- Lets a docking beacon's infrared light through to a receiver in a robot's rear, and hides the receiver.
- Sits in a moulded panel: a 3 mm wall, curved to an outside radius of 250 mm about an upright axis.
- Opening in that wall: 134 wide × 30 high, corners of 4 mm, seen from behind.
- Datum: the wall's outside at the middle of the opening. The receiver's lenses reach to 9 mm inside it.
- The outside should be flush, with no ledge for dirt.
- Fitted from inside, and never removed.
- Wiped daily; light knocks against the dock.
- 2,000 a year.

The window has to be curved, dark to the eye and clear to infrared. Polycarbonate is tough and comes in such a tint. Moulding gives the curve and the step in one piece, where a sheet would need bending and a separate frame.

A plug fills the opening flush with the wall, with 0.2 to 0.4 mm of play. Behind the wall a flange runs about 4 mm past the opening. It is 1.5 mm thick and gives the glue a hidden seat. A knock from outside pulls on that glue, so the joint is to be tested.

The plug is hollowed from behind to a 2 mm face and a 2 mm rim. That keeps the light's path short and the walls even, so the face does not sink. In all the window is 4.5 mm deep, half of the room before the receiver.

Parallel sides would drag in the mould, so those of plug, flange and hollow have 1° of draft: plug and flange narrow toward the outside, and the hollow widens toward the back. Over the plug's 3 mm that takes 0.05 mm off each side. But the mould opens straight and the window is curved: from the foot of the plug's ends to the middle of its face it is 12 mm, which takes off 0.2 mm. So the play grows from 0.2 mm at the ends to 0.4 mm at the middle of top and bottom.

The part in FreeCAD (millimetres):

```python
"""Dock window. Its outside faces +x, and z is up; the brief's datum lies at (250, 0, 153)."""

import math
import FreeCAD as App
import Part
from FreeCAD import Vector

WALL = 3  # of the panel
FAR = 300  # past the wall's outside
BASE_R = 250
TAPER_Z = 240
DOCK_W, DOCK_H, DOCK_Z = 134, 30, 153
LENS_T = 2
DRAFT_ANGLE = 1
BACK_X = 234  # just behind the window's ends; its outlines narrow from here


def rounded(x, width, height, radius):
    """A rounded rectangle in y and z, centred on the dock."""
    u, v = width / 2 - radius, height / 2 - radius
    arcs = []
    for i, (y, z) in enumerate([(u, v), (-u, v), (-u, -v), (u, -v)]):
        angles = [math.radians(90 * i + a) for a in (0, 45, 90)]
        arcs.append(Part.Arc(*[Vector(x, y + radius * math.cos(a), DOCK_Z + z + radius * math.sin(a)) for a in angles]))
    edges = []
    for arc, following in zip(arcs, arcs[1:] + arcs[:1]):
        edges += [arc.toShape(), Part.LineSegment(arc.EndPoint, following.StartPoint).toShape()]
    return Part.Wire(edges)


def base_body(inset=0):
    """The base's straight part, below its taper, with the seam turned away from the window."""
    drum = Part.makeCylinder(BASE_R - inset, TAPER_Z + 20, Vector(0, 0, -20))
    drum.rotate(Vector(0, 0, 0), Vector(0, 0, 1), 180)
    return drum


def dock_outline(grow=0):
    """The dock's outline, drawn out along x and narrowed by the draft."""
    far_grow = grow - (FAR - BACK_X) * math.tan(math.radians(DRAFT_ANGLE))
    wires = [rounded(x, DOCK_W + 2 * g, DOCK_H + 2 * g, 4 + g) for x, g in ((BACK_X, grow), (FAR, far_grow))]
    return Part.makeLoft(wires, True, True)


window = base_body(WALL).common(dock_outline(4))  # flange for the glue
window = window.fuse(base_body().common(dock_outline(-0.15)))  # the draft makes this 0.2 at the foot of the plug's ends
window = window.cut(base_body(WALL + 1.5))
window = window.cut(base_body(LENS_T).common(dock_outline(-0.15 - LENS_T)))

result = window.removeSplitter()
Part.show(result)
```
